Datum: the axis of a swivelling spindle, and this part's underside.

- Job: hangs a lifting drive from the spindle, and carries what locks, stops and senses the swivel.
- Spindle: Ø60, 6 mm key toward x. A Ø72 ring above and an M60 nut below clamp 16 mm of height. A Ø11 cable sleeve comes out toward −x, 8 mm up.
- Drive: two upright plates below, 10 mm thick, at y ±63, with M6 threads at x ±25. The plate at +63 also has two Ø5 dowels, at x ±12.
- Lock: a fixed pin from above at radius 88, 41°, enters Ø10 × Ø15 × 12 hardened bushes. Positions every 15°, ±60°. Holds 1200 N.
- Stop peg: M8, on top, radius 85, −65°.
- Fixed sensor above: radius 108, −30°. It must see metal within 22° of the middle and none beyond, where its signal keeps the arm high enough to spare a hand.
- Fixed posts stand outside radius 130. Over the top face, the lock's fixed body clears by 0.5 mm, and other fixed parts by 1.5 to 2 mm.
- Cables: the drive's leads are tied to this part at x 62, and hang from there in a loop that takes up the swivel.
- Thrust from the drive: 3.3 kN up. 20 a year.

One plate takes all of this: 6061, 16 mm thick as the clamped height asks, milled, bored, and broached for the key.

The middle is a block 88 × 142 mm over the two uprights. The thrust of 3.3 kN reaches it in two halves, 27 mm outside the clamped ring: 1650 × 27/(88 × 16²/6) = 12 MPa.

A sector of 100 mm radius holds the nine bushes. Their centres are 23 mm apart, which leaves 8 mm between them and 4.5 mm to the rim. Soft aluminium would bruise under the pin, so the hardened bushes take it. The same sector carries the stop peg.

A lobe out to 115 mm spans 44° and is the sensor's target. The uprights' M6 heads are sunk by 7 mm, below the top face. A cross hole of Ø11.2 lets the cable out.

CAD program (OpenSCAD, mm):

```openscad
// Drive head.

$fn = 96;

SWIVEL = 60;
TAPER_BORE = 60;
PEG_R = 85;
PEG_ANGLE = -65;
INDEX_R = 88;  // DIN 179 bushes; the plunger bears 1200 N here, which is 105 N m
INDEX_ANGLE = 41;
INDEX_STEP = 15;
INDEX_BUSH = [10, 15, 12];
ZONE_R = 108;
ZONE_ANGLE = -30;
ZONE = 22;
CABLE_HOLE = 11.2;
FOOT = [110, 142, 20];
CHEEK_Y = 63;
CHEEK_SCREW = 25;
CHEEK_DOWEL = 12;
HEAD_T = 16;
HEAD_R = 44;
HEAD_SECTOR = [100, -75];
CLEAR_M6 = 6.6;
CLEAR_M8 = 9;
POINT = tan(31);  // a 118 degree drill point, as depth for radius
LEAD_IN = 0.4;
HEAD_KEYWAY = [6, TAPER_BORE / 2 + 2.8];
eps = 0.01;

r = HEAD_SECTOR[0];
start = HEAD_SECTOR[1];
end = acos(-HEAD_R / r);

function polar(r, a) = [r * cos(a), r * sin(a)];

module sector(r, start, end) {
    n = ceil(end - start);
    polygon([[0, 0], for (i = [0 : n]) polar(r, start + (end - start) * i / n)]);
}

module round_corners(r) {
    offset(r = r) offset(delta = -r) children();
}

module fill_corners(r) {
    offset(r = -r) offset(delta = r) children();
}

module plan() {
    fill_corners(7.5) {
        round_corners(7.5) {
            square([2 * HEAD_R, FOOT[1]], center = true);
            sector(r, start, end);  // for the stop peg and the index bushes
            polygon([[0, 0], polar(r, end), [-HEAD_R, 0]]);
        }
        round_corners(3)
            sector(ZONE_R + 7, ZONE_ANGLE - ZONE, ZONE_ANGLE + ZONE);  // the zone switch sees this lobe
    }
}

module through_hole(d) {
    translate([0, 0, -eps]) cylinder(d = d, h = HEAD_T + 2 * eps);
}

// A through hole with its screw head let into the top; head is diameter and depth.
module screw_hole(d, head) {
    through_hole(d);
    translate([0, 0, HEAD_T - head[1]]) cylinder(d = head[0], h = head[1] + eps);
}

// A through hole with a lead-in at the top.
module fit_hole(d) {
    through_hole(d);
    translate([0, 0, HEAD_T - LEAD_IN])
        cylinder(r1 = d / 2, r2 = d / 2 + LEAD_IN + eps, h = LEAD_IN + eps);
}

// A blind reamed hole, up from the underside.
module dowel_hole(d, depth, drill) {
    deep = depth + 1;
    rotate_extrude()
        polygon([
            [0, -eps],
            [d / 2 + LEAD_IN + eps, -eps],
            [d / 2, LEAD_IN],
            [d / 2, depth],
            [drill / 2, depth],
            [drill / 2, deep],
            [0, deep + POINT * drill / 2]
        ]);
}

module head_holes() {
    for (x = [-CHEEK_SCREW, CHEEK_SCREW], y = [-CHEEK_Y, CHEEK_Y])
        translate([x, y, 0]) screw_hole(CLEAR_M6, [11, 7]);

    for (a = [-SWIVEL : INDEX_STEP : SWIVEL])
        translate(polar(INDEX_R, INDEX_ANGLE + a)) fit_hole(INDEX_BUSH[1] - 0.02);

    // the stop peg's screw goes in from below
    translate(polar(PEG_R, PEG_ANGLE))
        translate([0, 0, HEAD_T]) mirror([0, 0, 1]) screw_hole(CLEAR_M8, [14, 8.5]);

    translate([62, 0, 0]) through_hole(5);  // a cable tie takes the pull of the swivel's loop

    translate([-HEAD_R - eps, 0, HEAD_T / 2]) rotate([0, 90, 0])
        cylinder(d = CABLE_HOLE, h = HEAD_R - TAPER_BORE / 2 + 1 + eps);

    fit_hole(TAPER_BORE + 0.05);

    for (x = [-CHEEK_DOWEL, CHEEK_DOWEL])
        translate([x, CHEEK_Y, 0]) dowel_hole(5.03, 9, 4.8);
}

difference() {
    linear_extrude(HEAD_T) plan();
    head_holes();
    translate([0, -HEAD_KEYWAY[0] / 2, -eps])
        cube([HEAD_KEYWAY[1], HEAD_KEYWAY[0], HEAD_T + 2 * eps]);
}
```
